A blade arm in our knife switch is two copper leaves that clamp a fixed tongue between them. Two ring springs squeeze them together. On one leaf of each arm we want a small fitting that seats the ring ends and also stops the arm if someone swings it too far with the drive off.

Measure from the hinge axis along the arm, and from the arm's centreline across it. The leaf is 30 mm wide and ends at 117 mm. It has 2.6 mm holes at 100 mm, 8 mm each side of centre. The 2.5 mm spring wires press with 59 N each at 111 mm, also 8 mm each side. There the leaf's outer face has a groove 0.5 deep and 4 wide, the back of its contact line. The wires pass through leaf holes that end at 91 mm.

The leaf's leading edge bends outward from 15 mm. On the trailing side the tongue's end lies 12.5 mm from centre when closed, and the drive may carry the arm 1° further without touching. The closed leaves measure 10 mm overall. Quantity: 36,000 a year.

Two jobs meet at the arm's tip, and one bent strip does both. The flat part lies on the leaf and carries two pressed seats, 2.5 mm across at the bottom, for the 2.5 mm wire. Each seat stands 0.5 mm out underneath and rests on the floor of the leaf's groove. The 59 N of each ring therefore goes straight into the contact line.

The flange turns down past the trailing edge and reaches 9.8 mm across the 10 mm pair, so it spans the gap where the tongue stands. Its inner face is 15.6 mm from centre, 3.1 mm clear of the tongue at home. One degree more takes up 117 × sin 1° = 2 mm, which leaves about 1 mm.

The piece starts at 94 mm, 3 mm beyond the spring holes, and its flat ends 2 mm before the leaf's lip bends away. DC01 strip, 1.2 mm thick, takes the tight 0.6 mm bend. A progressive die pierces, embosses, trims and bends it; then it is zinc plated.

The model, in FreeCAD:

```python
"""Stop angle."""

import math

import FreeCAD as App
import Part
from FreeCAD import Vector

ARM_L = 117
ARM_W = 30
LINE_X = 111
LINE_H = 0.5
TACK_X = 100
TACK_Y = 8
TACK_HOLE = 2.6
STOP_L, STOP_T, STOP_R, STOP_FLANGE, STOP_FACE, STOP_SEAT = 23, 1.2, 0.6, 11, 28, 2.5


def bend(radius):
    """A quarter arc of the bend, from the face to the flange."""
    y, z = -ARM_W / 2, -STOP_R
    d = radius * math.sqrt(0.5)
    return Part.Arc(
        Vector(ARM_L, y, z + radius),
        Vector(ARM_L, y - d, z + d),
        Vector(ARM_L, y - radius, z),
    ).toShape()


front = STOP_FACE - ARM_W / 2
back = -ARM_W / 2 - STOP_R - STOP_T / 2
bottom = STOP_T - STOP_FLANGE

flange = Part.makePolygon([
    Vector(ARM_L, back + STOP_T / 2, -STOP_R),
    Vector(ARM_L, back + STOP_T / 2, bottom),
    Vector(ARM_L, back - STOP_T / 2, bottom),
    Vector(ARM_L, back - STOP_T / 2, -STOP_R),
])
face = Part.makePolygon([
    Vector(ARM_L, -ARM_W / 2, STOP_T),
    Vector(ARM_L, front, STOP_T),
    Vector(ARM_L, front, 0),
    Vector(ARM_L, -ARM_W / 2, 0),
])
section = Part.Wire([bend(STOP_R)] + flange.Edges + [bend(STOP_R + STOP_T)] + face.Edges)
angle = Part.Face(section).extrude(Vector(-STOP_L, 0, 0))

# seats for the rings' ends; they bear on the back of the contact line
for s in (-1, 1):
    seat = Part.makeCone(STOP_SEAT / 2, STOP_SEAT / 2 + LINE_H, LINE_H, Vector(LINE_X, s * TACK_Y, -LINE_H))
    angle = angle.fuse(seat)
    angle = angle.cut(seat.translated(Vector(0, 0, STOP_T)))

for s in (-1, 1):
    angle = angle.cut(Part.makeCylinder(TACK_HOLE / 2, 3 * STOP_T, Vector(TACK_X, s * TACK_Y, -STOP_T)))

result = angle.removeSplitter()
Part.show(result)
```
